This is the fixed lower part of the electrics' housing on a gate operator. Mains parts inside, IP44, 4,000 a year. Origin: centre of its underside, y toward the gate.

- Stands on a metal deck, 198 × 138 mm, with 1.5 mm foam along the rim. M5 studs at (90, ±60), (-90, 47), (-90, -21).
- Open access to: shaft end (25, 0), 17 mm high, adjusted with a key; filler (75, -32), 22 mm; earth screw (25, -54.5); gland (47, -50).
- Cables enter at (-75, 0), (-75, -48), (-35, -48), through rubber covers for 31 × 7 mm collars.
- Board 160 × 100 mm, upright, 8 mm spacers behind y 63.6; screws at x -75, -9, 75, heights 59 and 123.
- Cover: hinge axis y 84, height 139; 4.5 mm arms at x ±45; opens 91.5°, 50 N at its edge. Lock hook at front centre, height 25.
- Also holds a cord clamp (20 mm centres), capacitor bracket and spare-fuse holder.

The fitter works from the front, while the board needs a fixed wall. So the rim runs in an S, 25 mm high in front and 139 mm at the back, and the board faces outward on the back wall.

With so many seats, an injection moulding in flame-retardant PA6-GF30 fits 4,000 a year. The floor is 3 mm, the walls 2.5 mm. Slides form the back and the board's seats, whose blind bosses stand behind the wall so that no screw pierces it.

A 5 mm tongue along the rim enters the cover's lip and squeezes its seal. Underneath, a 1 mm groove squeezes the 1.5 mm foam by a third. The window that forms the lock's catch leaves only 1 mm of land there, the joint's weak spot.

Each hinge has two gusseted lugs with a shelf between them, which stops the open cover. The hinge holes are drilled in line.

The part in FreeCAD (millimetres):

```python
"""Base. Its underside lies at z = 215 (DECK_Z), so take 215 off each z here to get the brief's heights."""

import FreeCAD as App
import Part
from FreeCAD import Vector
from math import asin, cos, degrees, pi, radians, tan

UP, DOWN, RIGHT, BACK, FRONT = Vector(0, 0, 1), Vector(0, 0, -1), Vector(1, 0, 0), Vector(0, 1, 0), Vector(0, -1, 0)
FAR = 130  # beyond every wall
CASE_X, CASE_Y, CASE_R = 100, 70, 3  # half length, half depth, corner
WALL = 4.5
DECK_Z = 215
IN_X, IN_Y = CASE_X - WALL, CASE_Y - WALL
STUDS = [(90, -60), (90, 60), (-90, 47), (-90, -21)]
FILLER, FILLER_D = (75, -32), 22
GLAND = (47, -50)  # for the motor's lead
MODULE = 3
WHEEL_TEETH = 30
WORM_D = 40
LEAD_ANGLE = degrees(asin(MODULE / WORM_D))
LEAD = pi * MODULE / cos(radians(LEAD_ANGLE))
WHEEL_D = WHEEL_TEETH * LEAD / pi
OUT_X = -40
WORM_X = OUT_X + (WHEEL_D + WORM_D) / 2
TIE_R = 54.5
TIES = [(WORM_X + TIE_R, 0), (WORM_X, TIE_R), (WORM_X - TIE_R, 0), (WORM_X, -TIE_R)]
EARTH = TIES[3]
SKIN, SKIN_DRAFT, TOP_Z, FLOOR_Z = 2.5, 0.6, 386, DECK_Z + 3
BOX_X, BOX_Y, BOX_R = 102.5, 72.5, 6  # the base at its floor
SEAM_LOW, SEAM_HIGH = 240, 354
SEAM_Y, SEAM_LEAN, SEAM_RADII = -42, 4, (16, 24)  # the joint's S-bend
LEDGE = 3
TONGUE = 5
LIP_OUT = 5
COVER_OUT = 1.9
BASE_GROOVE = 1
BASE_GASKET_IN = 1
COLLARS, COLLAR_D, COLLAR_H = [(-75, 0), (-75, -48), (-35, -48)], 31, 7
WELL_D, WELL_H, GUIDES, STUD_BOSS_Z = 62, 9, [(-25, -11), (-25, 11)], FLOOR_Z + 1
HINGE_X = 45
HINGE_Y = 84
HINGE_Z = SEAM_HIGH
ARM_R = 5
ARM_T = 4.5
HEEL, STOP_REACH, LUG_T, LUG_GAP, GUSSET_Z, HINGE_EYE = 7.5, 18, 3.5, ARM_T + 1, 320, 4.2
LOCK_Z = 267
HOOK_REACH = 27
CATCH_R = 15
CATCH_Y = (-68, -61.5)
CLAMP_AT = (0, -38, 241)
CLAMP_PITCH = 20
CORD_GAP = 8.3
CLAMP_SCREWS = [(CLAMP_AT[0], y) for y in (CLAMP_AT[1] - CLAMP_PITCH / 2, CLAMP_AT[1] + CLAMP_PITCH / 2)]
HOLDER_AT = (-92.5, 26)
FUSE_PITCH = 9.5
BRACKET_T = 1.9
BRACKET_X = 99
BRACKET_Y = (-67, -25)
CAPACITOR_D = 40
CAPACITOR_AT = (BRACKET_X - BRACKET_T - CAPACITOR_D / 2, -46, 283)
BOARD_Y = 63.6
BOARD_Z = 268
SPACER_L = 8
BOARD_HOLES = [(x, y) for x in (-75, -9, 75) for y in (6, 70)]
BOSS_Y = BOARD_Y + SPACER_L


def outline(x, y, z, r=0):
    """Draws a level rectangle, with rounded corners if r is given."""
    if not r:
        return Part.makePolygon([Vector(x[i], y[j], z) for i, j in ((0, 0), (1, 0), (1, 1), (0, 1), (0, 0))])
    centres = [(x[1] - r, y[1] - r), (x[0] + r, y[1] - r), (x[0] + r, y[0] + r), (x[1] - r, y[0] + r)]
    arcs = [Part.makeCircle(r, Vector(cx, cy, z), UP, 90 * i, 90 * i + 90) for i, (cx, cy) in enumerate(centres)]
    edges = []
    for arc, following in zip(arcs, arcs[1:] + arcs[:1]):
        start, end = arc.valueAt(arc.LastParameter), following.valueAt(following.FirstParameter)
        edges += [arc, Part.LineSegment(start, end).toShape()]
    return Part.Wire(edges)


def block(x, y, z, r=0, draft=0):
    """Extrudes a rounded rectangle from z[0] to z[1], narrowing by the draft."""
    start = outline(x, y, z[0], r)
    if not draft:
        return Part.Face(start).extrude(Vector(0, 0, z[1] - z[0]))
    inset = abs(z[1] - z[0]) * tan(radians(draft))
    end = outline((x[0] + inset, x[1] - inset), (y[0] + inset, y[1] - inset), z[1], r - inset if r else 0)
    return Part.makeLoft([start, end], True, True)


def peg(at, way, d, length, draft=0):
    """Extrudes a circle from a point along a direction, narrowing by the draft."""
    if draft:
        return Part.makeCone(d / 2, d / 2 - length * tan(radians(draft)), length, Vector(*at), way)
    return Part.makeCylinder(d / 2, length, Vector(*at), way)


def span(middle, size):
    return middle - size / 2, middle + size / 2


def under_seam(lift):
    """What lies under the S-shaped joint of base and cover, moved toward the cover by so much."""
    lean, middle = tan(radians(SEAM_LEAN)), (SEAM_LOW + SEAM_HIGH) / 2
    steep = [(SEAM_Y - lift / cos(radians(SEAM_LEAN)) + (z + lift - middle) * lean, z + lift) for z in (SEAM_LOW, SEAM_HIGH)]
    points = [(-FAR, 0), (FAR, 0), (FAR, SEAM_HIGH + lift), steep[1], steep[0], (-FAR, SEAM_LOW + lift), (-FAR, 0)]
    profile = Part.makePolygon([Vector(-FAR - 20, y, z) for y, z in points])
    below = Part.Face(profile).extrude(Vector(2 * (FAR + 20), 0, 0))
    for corner, r in zip(steep, (SEAM_RADII[0] - lift, SEAM_RADII[1] + lift)):
        at = Vector(0, *corner)
        edge = min(below.Edges, key=lambda e: (e.CenterOfMass - at).Length)
        below = below.makeFillet(r, [edge])
    return below


def tub(out, floor, r=0):
    """The base's outline, grown by so much; it widens upward."""
    out += (TOP_Z - DECK_Z) * tan(radians(SKIN_DRAFT))
    body = block((-BOX_X - out, BOX_X + out), (-BOX_Y - out, BOX_Y + out), (TOP_Z, floor), BOX_R + out, SKIN_DRAFT)
    if r:
        bottom = min(body.Faces, key=lambda f: f.CenterOfMass.z)
        body = body.makeFillet(r, bottom.Edges)
    return body


def hood(out):
    """The cover's outline, grown by so much; it narrows upward."""
    out += LEDGE * tan(radians(SKIN_DRAFT))
    return block((-BOX_X - out, BOX_X + out), (-BOX_Y - out, BOX_Y + out), (SEAM_LOW - LEDGE, TOP_Z), BOX_R + out, SKIN_DRAFT)


def board_seats():
    seats = []
    for x, z in BOARD_HOLES:
        seats.append(peg((x, BOSS_Y, BOARD_Z + z), FRONT, 6.4, 12))
        seats.append(peg((x, BOSS_Y, BOARD_Z + z), BACK, 2.3, 8, 0.6))
    return seats[0].multiFuse(seats[1:])


def catch_way():
    """The window through the floor that forms the underside of the lock's catch; the case closes it."""
    way = block(span(0, 25), (CATCH_Y[0], CATCH_Y[1] + 0.7), (DECK_Z, SEAM_LOW + TONGUE), draft=SKIN_DRAFT)
    return way.cut(peg((0, -FAR, LOCK_Z - HOOK_REACH + CATCH_R), BACK, 2 * CATCH_R, FAR))


def deck_frame(z, play=0):
    """The band along the rim of the case's deck, widened by so much a side."""
    x, y = CASE_X - BASE_GASKET_IN + play, CASE_Y - BASE_GASKET_IN + play
    frame = block((-x, x), (-y, y), z, CASE_R + play)
    return frame.cut(block((play - IN_X, IN_X - play), (play - IN_Y, IN_Y - play), z, 1.5))


def base_groove():
    return deck_frame((DECK_Z, DECK_Z + BASE_GROOVE), 0.3)


def hinge_lugs():
    """Two gusseted lugs a hinge, and between them the shelf that stops the open cover."""
    shelf, tip, top = HINGE_Z - HEEL, HINGE_Y + STOP_REACH, HINGE_Z + ARM_R

    def bar(x, z, width, height):
        """Stands out from the back wall, narrowing by the draft."""
        body = block(span(0, width), span(0, height), (0, tip - BOX_Y), draft=SKIN_DRAFT)
        return body.rotated(Vector(0, 0, 0), RIGHT, -90).translated(Vector(x, BOX_Y, z))

    lugs = []
    for x in (-HINGE_X, HINGE_X):
        lugs.append(bar(x, shelf + 0.12 - 2, LUG_GAP + LUG_T, 4))
        for side in span(x, LUG_GAP + LUG_T):
            lugs.append(bar(side, (GUSSET_Z + top) / 2, LUG_T, top - GUSSET_Z))
    points = [(BOX_Y, GUSSET_Z), (tip, shelf - 4), (tip, shelf + 1), (HINGE_Y + ARM_R - 1, top), (HINGE_Y - ARM_R + 0.2, top),
              (HINGE_Y - ARM_R, SEAM_HIGH - LEDGE), (BOX_Y, SEAM_HIGH - LEDGE), (BOX_Y, GUSSET_Z)]
    profile = Part.Face(Part.makePolygon([Vector(-FAR, y, z) for y, z in points])).extrude(Vector(2 * FAR, 0, 0))
    return lugs[0].multiFuse(lugs[1:]).common(profile)


def base_moulding():
    rim = (  # a ledge, and a tongue that the cover laps
        hood(LIP_OUT)
        .common(under_seam(0))
        .fuse(hood(COVER_OUT))
        .common(under_seam(TONGUE))
        .cut(under_seam(-LEDGE))
    )
    base = tub(0, DECK_Z).common(under_seam(-LEDGE)).fuse(rim).fuse(hinge_lugs())
    for x, z in BOARD_HOLES:  # blind bosses behind the wall
        base = base.fuse(peg((x, BOX_Y - 1, BOARD_Z + z), BACK, 7, 10, 1.5))
    base = base.cut(tub(-SKIN, FLOOR_Z, 0.5)).cut(board_seats()).cut(base_groove())
    for x, y in COLLARS:
        base = base.fuse(peg((x, y, FLOOR_Z), UP, COLLAR_D, COLLAR_H, SKIN_DRAFT))
        base = base.cut(peg((x, y, FLOOR_Z + COLLAR_H), DOWN, COLLAR_D - 4, COLLAR_H + 3, 1))
    base = base.fuse(peg((WORM_X, 0, FLOOR_Z), UP, WELL_D, WELL_H, 1))
    base = base.cut(peg((WORM_X, 0, FLOOR_Z + WELL_H), DOWN, WELL_D - 4, WELL_H, 1))
    base = base.cut(peg((WORM_X, 0, FLOOR_Z), DOWN, 46, 3))
    for x, y in GUIDES:
        base = base.fuse(block(span(x, 18), span(y, 1.8), (FLOOR_Z, FLOOR_Z + 9), draft=1))
    for x, y in STUDS:
        base = base.fuse(peg((x, y, FLOOR_Z), UP, 14, STUD_BOSS_Z - FLOOR_Z, 2))
        base = base.cut(peg((x, y, STUD_BOSS_Z), DOWN, 5.6, 4, 1))
    base = base.cut(peg((*FILLER, FLOOR_Z), DOWN, FILLER_D + 2, 3))
    lug, gland = Vector(EARTH[0] - 5, EARTH[1] + 0.5, DECK_Z), Vector(*GLAND, DECK_Z)
    along = (gland - lug).normalize() * 12
    side = Vector(-along.y, along.x, 0)
    slot = [  # window for the earth lug and the gland
        Part.Arc(gland - side, gland + along, gland + side),
        Part.LineSegment(gland + side, lug + side),
        Part.Arc(lug + side, lug - along, lug - side),
        Part.LineSegment(lug - side, gland - side),
    ]
    window = Part.Face(Part.Wire([curve.toShape() for curve in slot])).extrude(Vector(0, 0, 3))
    base = base.cut(window)
    for y in span(HOLDER_AT[1], 2 * FUSE_PITCH):
        base = base.cut(peg((HOLDER_AT[0], y, FLOOR_Z), DOWN, 3, 3))
    base = base.fuse(block(span(0, 23.5), (1 - BOX_Y, CATCH_Y[1]), (FLOOR_Z, SEAM_LOW + TONGUE), draft=SKIN_DRAFT))  # the lock's catch
    base = base.cut(catch_way())
    for x in span(0, 10.5):  # leaves three ribs between catch and wall
        base = base.cut(block(span(x, 8), (SKIN - BOX_Y - 0.2, CATCH_Y[0] + 0.6), (SEAM_LOW + TONGUE, SEAM_LOW - 7), draft=SKIN_DRAFT))
    base = base.fuse(block(span(CLAMP_AT[0], 3), span(CLAMP_AT[1], CLAMP_PITCH), (FLOOR_Z, CLAMP_AT[2] - CORD_GAP), draft=SKIN_DRAFT))  # saddle of the cord clamp
    for x, y in CLAMP_SCREWS:
        base = base.fuse(peg((x, y, FLOOR_Z), UP, 7.5, CLAMP_AT[2] - FLOOR_Z, SKIN_DRAFT))
        base = base.cut(peg((x, y, CLAMP_AT[2]), DOWN, 2.3, 11.5, SKIN_DRAFT))
        base = base.cut(peg((x, y, DECK_Z), UP, 3.5, CLAMP_AT[2] - DECK_Z - 13, SKIN_DRAFT))
    rail, rail_z = BRACKET_X - BRACKET_T - 2.7, (FLOOR_Z, CAPACITOR_AT[2] - 6)  # takes the edge of the capacitor's bracket
    base = base.fuse(block((rail, BOX_X - 0.5), (BRACKET_Y[1] + 0.3, BRACKET_Y[1] + 3), rail_z, draft=SKIN_DRAFT))
    base = base.fuse(block((rail, BRACKET_X - BRACKET_T), (BRACKET_Y[1] - 4.5, BRACKET_Y[1] + 3), rail_z, draft=SKIN_DRAFT))
    return base


result = base_moulding().cut(peg((-FAR, HINGE_Y, HINGE_Z), RIGHT, HINGE_EYE, 2 * FAR)).removeSplitter()
Part.show(result)
```
